Two side members carry a 3 lb combat robot's spinning weapon and its wheels. Datum: wheel axis, x rearward, z up.
- Weapon axle: 7.94 mm, at x −96, loading each side with up to 900 N vertically. A thrust washer, 15.9 × 1.6 mm, stands 0.4 mm proud of the inner face.
- The weapon sweeps a 32.7 mm radius. Resting on 76.2 mm wheels and these members' front ends, it must clear the floor by 2 mm, either way up. Nothing ahead of x −118.
- A 4 mm pin across both members must block the weapon.
- Front wall: x −57 to −46, 50.8 mm high, 3.4 mm pilots at z 0 and ±17.
- Rear wall: face at x 43.5, 4.5 mm holes at z ±14.
- Covers at z ±25.4: 3.1 mm holes at x −51.5, −18 and 15.5. These and the rear wall's holes lie 6.35 mm in from the outer face.
- Gearmotor plate outside: 24.7 mm ring, 3.1 mm holes on a 26 mm square, both centred on the wheel axis. The gearmotor, 24.4 mm across, goes in through the member from outside.
- Thickness: up to 15 mm. Keep it light.
- 400 a year.

Mass rules out metal: about 80 cm³ weighs 84 g in ABS and 216 g in aluminium. I print the rail flat at 80 % infill, so that vertical blows run along the layers. It is symmetrical about its centreline, and one shape serves both sides.

The nose is 70 mm high. At the box's own 50.8 mm the robot would lean 7° and the weapon would hit the floor; at 70 mm it clears by 2.5 mm. The tip ends at x −112.

At 12.7 mm thick, less the 1.2 mm washer seat and a 0.4 mm lead-in, the axle bears on 7.94 × 11.1 mm: 900 N gives 10.2 MPa. The 8 mm hole is reamed after printing.

A housing 1.5 mm deep takes the front wall, so its three screws needn't carry all the shear. Pockets 8 and 9.5 mm deep save mass. The 4.2 mm nose holes at x −101, z ±27 put the locking pin in the weapon's path.

The model, in CadQuery:

```python
"""Side rail. Origin on the wheel axis, x to the rear; the brief's z (height) is y here, and z runs inward. Outer face on z = 0. It is symmetric about y = 0, so one piece serves both sides."""

import cadquery as cq

RAIL_T = 12.7
WALL_H = 50.8
WALL_T = 11
FRONT_X, REAR_X = -57, 54.5  # outer faces of the front and rear wall
BED_EDGE = 0.4  # chamfer on the edges that lie on the printer's bed
RAIL_END = REAR_X - WALL_T
AXLE_X = -96
AXLE_HOLE = 8
NOSE_H = 70
NOSE_TIP, NOSE_FRONT, NOSE_BACK, NOSE_ROOT = -112, -104, -80, -62
NOSE_CORNER, NOSE_BLEND = 3, 5
NOSE_HOLE, NOSE_HOLE_X, NOSE_HOLE_Z = 4.2, (-101, -82), 27
RAIL_POCKET_DEPTH, POCKET_CORNER = 8, 3
NOSE_POCKET = [(-62.5, 19.5), (-75, 26), (-84, 16)]  # upper half
BOX_POCKETS, BOX_POCKET_DEPTH = [((-41, 10), (-17.5, 16)), ((17.5, 18), (27, 9.5), (40, 9.5))], 9.5  # upper corners
HOUSING_DEPTH, PRINT_PLAY = 1.5, 0.3  # the front wall is housed in the rails
HEAD_ANGLE = 82  # of all inch countersunk heads
FRAME_SCREW_Z = (-17, 17)
REAR_SCREW_Z = (-14, 14)
FRAME_CLEAR, FRAME_SINK, FRAME_PILOT, FRAME_PILOT_DEPTH = 4.5, 9, 3.4, 17
LID_PILOT = 2.3
LID_PILOT_DEPTH = 7
PLATE_PILOT_DEPTH = 9
LID_ROWS = 4
LID_X = [FRONT_X + WALL_T / 2 + i * (REAR_X - FRONT_X - WALL_T) / (LID_ROWS - 1) for i in range(LID_ROWS)]
THRUST_SUNK = 1.2
THRUST_SEAT = 16.1
LEAD_IN = 0.4
MOTOR_PLATE_PITCH = 26
RAIL_BORE = 25


def mouth(d, size=LEAD_IN):
    """The lead-in chamfer of a hole that starts at z = 0 and runs down."""
    return (
        cq.Workplane("XZ")
        .polyline([(0, 0), (d / 2 + size, 0), (d / 2, -size), (0, -size)])
        .close()
        .revolve(360, (0, 0), (0, 1))
    )


def pocket(corners, depth):
    """A pocket in the inner face, from the corners of its upper half."""
    return (
        cq.Workplane("XY", origin=(0, 0, RAIL_T - depth))
        .polyline([*corners, *[(x, -y) for x, y in reversed(corners)]])
        .close()
        .extrude(depth)
        .edges("|Z")
        .fillet(POCKET_CORNER)
    )


wall, nose = WALL_H / 2, NOSE_H / 2
rail = (
    cq.Workplane("XY")
    .moveTo(NOSE_FRONT, nose)
    .lineTo(NOSE_BACK, nose)
    .lineTo(NOSE_ROOT, wall)
    .lineTo(RAIL_END, wall)
    .lineTo(RAIL_END, -wall)
    .lineTo(NOSE_ROOT, -wall)
    .lineTo(NOSE_BACK, -nose)
    .lineTo(NOSE_FRONT, -nose)
    .threePointArc((NOSE_TIP, 0), (NOSE_FRONT, nose))
    .close()
    .extrude(RAIL_T)
)
rail = (
    rail.edges("|Z")
    .edges(cq.selectors.BoxSelector((NOSE_BACK - 1, -NOSE_H, -1), (NOSE_ROOT + 1, NOSE_H, RAIL_T + 1)))
    .fillet(NOSE_BLEND)
)
rail = rail.edges("|Z").edges("<X").fillet(NOSE_CORNER)
rail = rail.faces("<Z").edges().chamfer(BED_EDGE)

rail = rail.cut(pocket(NOSE_POCKET, RAIL_POCKET_DEPTH))
for corners in BOX_POCKETS:
    rail = rail.cut(pocket(corners, BOX_POCKET_DEPTH))

# seat of the thrust washer
rail = rail.cut(
    cq.Workplane("XY", origin=(AXLE_X, 0, RAIL_T)).circle(THRUST_SEAT / 2).extrude(-THRUST_SUNK)
)
# housing for the front wall
rail = rail.cut(
    cq.Workplane("XY", origin=(LID_X[0], 0, RAIL_T))
    .rect(WALL_T + 2 * PRINT_PLAY, NOSE_H)
    .extrude(-HOUSING_DEPTH)
)

inner_face = cq.Workplane("XY", origin=(0, 0, RAIL_T))
rail = (
    rail.copyWorkplane(inner_face)
    .pushPoints([(x, side * NOSE_HOLE_Z) for x in NOSE_HOLE_X for side in (-1, 1)])
    .hole(NOSE_HOLE)
)
for x, outer, inner in ((AXLE_X, AXLE_HOLE, THRUST_SEAT), (0, RAIL_BORE, RAIL_BORE)):
    rail = (
        rail.copyWorkplane(inner_face)
        .pushPoints([(x, 0)])
        .hole(outer)
        .cut(mouth(outer).mirror("XY").translate((x, 0, 0)))
        .cut(mouth(inner).translate((x, 0, RAIL_T)))
    )

# screws from the outer face
rail = (
    rail.copyWorkplane(cq.Workplane("YX", origin=(LID_X[0], 0, 0)))
    .pushPoints([(y, 0) for y in (0, *FRAME_SCREW_Z)])
    .cskHole(FRAME_CLEAR, FRAME_SINK, HEAD_ANGLE)
)
rail = (
    rail.copyWorkplane(cq.Workplane("YX"))
    .rarray(MOTOR_PLATE_PITCH, MOTOR_PLATE_PITCH, 2, 2)
    .hole(LID_PILOT, PLATE_PILOT_DEPTH)
)

# pilots in the rear end and in the long edges
rail = (
    rail.copyWorkplane(cq.Workplane("YZ", origin=(RAIL_END, 0, RAIL_T / 2)))
    .pushPoints([(y, 0) for y in REAR_SCREW_Z])
    .hole(FRAME_PILOT, FRAME_PILOT_DEPTH)
)
for side in (-1, 1):
    rail = (
        rail.copyWorkplane(cq.Workplane(cq.Plane((0, side * wall, RAIL_T / 2), (1, 0, 0), (0, side, 0))))
        .pushPoints([(x, 0) for x in LID_X[:-1]])
        .hole(LID_PILOT, LID_PILOT_DEPTH)
    )

result = rail
```
